A powered leg orthosis hangs on one post of a training frame. This part joins the post to the two side plates of the hip bracket. Datum: centre of the post's top face, x in the leg's plane, z up.

- Post: face 60 mm (x) x 56 mm. Four M8 bolts come up through it on 46 (x) x 24 mm, with two 6 mm dowels at x = 0, 40 mm apart across.
- Side plates: inner faces 64 mm apart, lower edges at z = 1 mm. Each has M5 countersunk holes at x = -24 and 18, and blind 4 mm dowel holes at x = -34.5 and 24.5, all at z = 9.
- Hip jack: swings between the side plates, down to z = 15.2 mm over the post. Behind the post, past x = 30 mm, its screw and motor swing down as far as z = -92 mm.
- Load: up to 300 N m in the leg's plane, from the hip's 200 N m peak and a 500 N press 190 mm above the post.
- Indoor use; the plates must come off for service.
- 20 a year.

The whole leg's moment passes through this part, so I make it one solid piece, milled from 6061 plate. A bar 70 x 64 x 10 mm fills the space between the side plates. Its top at z = 14 mm leaves the jack 1.2 mm, and it ends flush with the post at x = 30 mm, clear of the jack's screw. Below it a pad of 60 x 56 mm matches the post and adds 4 mm. The pad's face lies 1 mm below the plates' edges, so only the pad touches the post.

The M8 threads run through all 14 mm. With rows 46 mm apart, 300 N m pulls 300 / 0.046 / 2 = 3.3 kN on each bolt.

Two dowels at each end carry the moment into the plates. They stand 59 mm apart, so half the moment puts 150 / 0.059 = 2.5 kN on each, or about 200 MPa of shear in a hardened 4 mm pin. They are pressed in here, so that the plates can slip off. The M5 threads are 11.5 mm deep and end short of the M8 holes beside them.

The part in OpenSCAD (millimetres):

```openscad
// Bracket spacer.
//
// Drawn from the hip's axis, with Y up and Z across; the centre of the post's top face is at X 73, Y -190, Z 0.

$fn = 96;
eps = 0.01;

M5_PITCH = 0.8;
M5_TAP_DRILL = 4.2;
LEAD_IN = 0.3;
DOWEL_D = 4;  // hardened: they carry the joints' torque in shear
SHORT_DOWEL_L = 12;
PIN_PRESS = 0.02;
DOWEL_SEAT = DOWEL_D - PIN_PRESS;
DOWEL_SPARE = 1.5;  // a blind hole is so much deeper than its dowel goes
SIDE_TAP = 11.5;  // thread depth for the plates' M5 screws
BRACKET_W = 64;
BRACKET_Z = [-189, -34.5];
BASE_X = [33, 103];
BASE_Z = -181;
BASE_T = 10;
BASE_SCREWS = [[49, BASE_Z], [91, BASE_Z]];
BASE_DOWELS = [[38.5, BASE_Z], [97.5, BASE_Z]];  // blind in the plates; they take the whole leg's moment into the frame
BASE_DOWEL_OUT = 4;
PAD_X = [43, BASE_X[1]];  // the spacer's pad stands proud of the plates' edges, and is bolted on a post of the trainer's frame
PAD_W = 56;
PAD_Z = BRACKET_Z[0] - 1;
TABLE_BOLTS = [46, 24];  // four M8 bolts come up through the post into this part, and two dowels line the two up
TABLE_DOWELS = 40;
TABLE_DOWEL_D = 6;

PAD_MID = (PAD_X[0] + PAD_X[1]) / 2;
PAD_T = BASE_Z - BASE_T / 2 - PAD_Z;
SPACER_HEIGHT = BASE_Z + BASE_T / 2 - PAD_Z;

// Places on the faces at height z and -z, each looking out of the piece.
module both(points, z) {
    for (side = [1, -1], p = points)
        translate([p[0], p[1], side * z])
            rotate([side > 0 ? 0 : 180, 0, 0])
                children();
}

// A place on the pad's face, looking down at the post.
module on_pad(x, z) {
    translate([x, PAD_Z, z])
        rotate([90, 0, 0])
            children();
}

// A hole into the piece, with a 90 degree countersink or lead-in of diameter mouth.
module drilled(d, depth, mouth = 0) {
    translate([0, 0, -depth])
        cylinder(h = depth + eps, d = d);
    if (mouth > 0) {
        sink = (mouth - d) / 2;
        translate([0, 0, -sink])
            cylinder(h = sink + eps, d1 = d, d2 = mouth + 2 * eps);
    }
}

module reamed(d, depth) {
    drilled(d, depth, d + 2 * LEAD_IN);
}

module tapped_m5(depth) {
    drilled(5, depth);
    drilled(M5_TAP_DRILL, depth + 2 * M5_PITCH);
}

function dowel_depth(plate_t, length) = length - plate_t + DOWEL_SPARE;

difference() {
    union() {
        translate([BASE_X[0], BASE_Z - BASE_T / 2, -BRACKET_W / 2])
            cube([BASE_X[1] - BASE_X[0], BASE_T, BRACKET_W]);
        translate([PAD_X[0], PAD_Z, -PAD_W / 2])
            cube([PAD_X[1] - PAD_X[0], PAD_T + eps, PAD_W]);
    }

    both(BASE_SCREWS, BRACKET_W / 2)
        tapped_m5(SIDE_TAP);
    both(BASE_DOWELS, BRACKET_W / 2)
        reamed(DOWEL_SEAT, dowel_depth(BASE_DOWEL_OUT, SHORT_DOWEL_L));

    for (i = [-1, 1], k = [-1, 1])
        on_pad(PAD_MID + i * TABLE_BOLTS[0] / 2, k * TABLE_BOLTS[1] / 2)
            drilled(8, SPACER_HEIGHT + eps);
    for (k = [-1, 1])
        on_pad(PAD_MID, k * TABLE_DOWELS / 2)
            reamed(TABLE_DOWEL_D, SPACER_HEIGHT + eps);
}
```
